A 0.25 kg tablet lies between a front frame and a back plate in a robot's head, and must not rattle or shift when the head moves. Behind the tablet is a round pad 24 mm across, 2.8 mm from the tablet's flat back. This part fills that gap and keeps the tablet pressed forward against the frame, even when the robot is laid on its back for service. Tablet and plates vary by a few tenths of a millimetre. It stays in place when the tablet is taken out. Five a year are enough.

The gap varies, so the part has to be soft and thicker than the space it fills. I laser-cut a ring from 4 mm foam and glue it to the pad. In the 2.8 mm gap it is squeezed by 1.2 mm, or 30%, so a few tenths either way still leave it pressing.

It is 24 mm across, to match the pad, with an 8 mm hole. That gives 402 mm² of foam. With the robot on its back the tablet weighs 2.5 N on it, so the foam must push back with more than 6 kPa, even where the gap is widest. With the gap 0.4 mm over, the squeeze is only 0.8 mm, or 20%. I therefore ask for at least 10 kPa at 20%, which gives 4 N and keeps the tablet on the frame. That sets the grade to buy, and it should be checked on a sample.

CAD program (build123d, mm):

```python
"""Foam ring."""

from build123d import *

RING_D = 24
RING_BORE = 8
RING_T = 4


def drill(places, diameter, start, end, frame=Location()):
    """Holes along the frame's z in the piece being built."""
    with Locations(*(frame * Pos(Vector(p).X, Vector(p).Y, (start + end) / 2) for p in places)):
        Cylinder(diameter / 2, abs(end - start), mode=Mode.SUBTRACT)


def boss(places, diameter, start, end, frame=Location()):
    with Locations(*(frame * Pos(Vector(p).X, Vector(p).Y, (start + end) / 2) for p in places)):
        Cylinder(diameter / 2, abs(end - start))


CENTRE = [(0, 0)]
bore = RING_BORE
outside = RING_D
start = 0
end = RING_T

with BuildPart() as part:
    boss(CENTRE, outside, start, end)
    drill(CENTRE, bore, start, end)

result = part.part
```
